A pickup arm's beam hangs on two thin threads. They run down from a carrier, through the beam, to this piece, which a spring pushes down to keep them taut.

Datum: the carrier's underside on its vertical axis, z up, in mm.

- A hub, 6.95 in diameter, reaches down from the carrier to z = −15.5. This piece must slide on it without jamming.
- The spring, 9 outside, sits round the hub and presses down at z = −12.5 with 10 N.
- Threads, 0.8 thick, at x = ±16.5. Each ends below this piece in a crimped ferrule 2.5 across, and pulls up with 5 N.
- The beam tilts above, with its underside at z = −9.4.
- A nut's top is at z = −17.5 below, and the stud through it ends at z = −17; fixed posts begin 26.5 from the axis.
- It swings with the carrier. Indoor use, 400 a year.

This is a flat piece with three holes, so it is laser-cut from aluminium 6061. The thread holes are drilled, the centre is reamed and the disc is anodised black.

The 7 mm bore has 0.05 mm of play on the hub. The disc is 3 mm thick, which uses all the hub left below the spring. Over that length the play lets it tip by about 1° each way, which evens out the pull of two threads that differ in length by up to 0.5 mm. Beyond that it binds on the hub and the shorter thread takes more, so they must be set to match. The thickness also leaves 1.5 mm above the stud.

The thread holes are 1 mm: the 0.8 mm thread passes freely and the 2.5 mm ferrule can't follow. With a 40 mm outside diameter there are 3 mm of metal beyond each hole and 6.5 mm of room to the posts.

Strength is no issue. At most, with the spring's whole 10 N on one thread, 10 N × 16.5 mm = 165 Nmm bends the section beside the bore, 33 x 3 mm, which gives 3.3 MPa.

The part in CadQuery (millimetres):

```python
"""Carrier disc. z = 0 is its underside, 15.5 below the carrier's underside."""

import cadquery as cq

THREAD_HOLE = 1
CARRIER_D = 40
CARRIER_T = 3
CARRIER_BORE = 7
THREAD_X = 16.5


def make_ring(outside, bore, thickness):
    return (
        cq.Workplane("XY")
        .circle(outside / 2)
        .circle(bore / 2)
        .extrude(thickness)
    )


THREADS = [(-THREAD_X, 0), (THREAD_X, 0)]

disc = (
    make_ring(CARRIER_D, CARRIER_BORE, CARRIER_T)
    .faces(">Z")
    .workplane(origin=(0, 0, 0))
    .pushPoints(THREADS)
    .hole(THREAD_HOLE)
)

result = disc
```
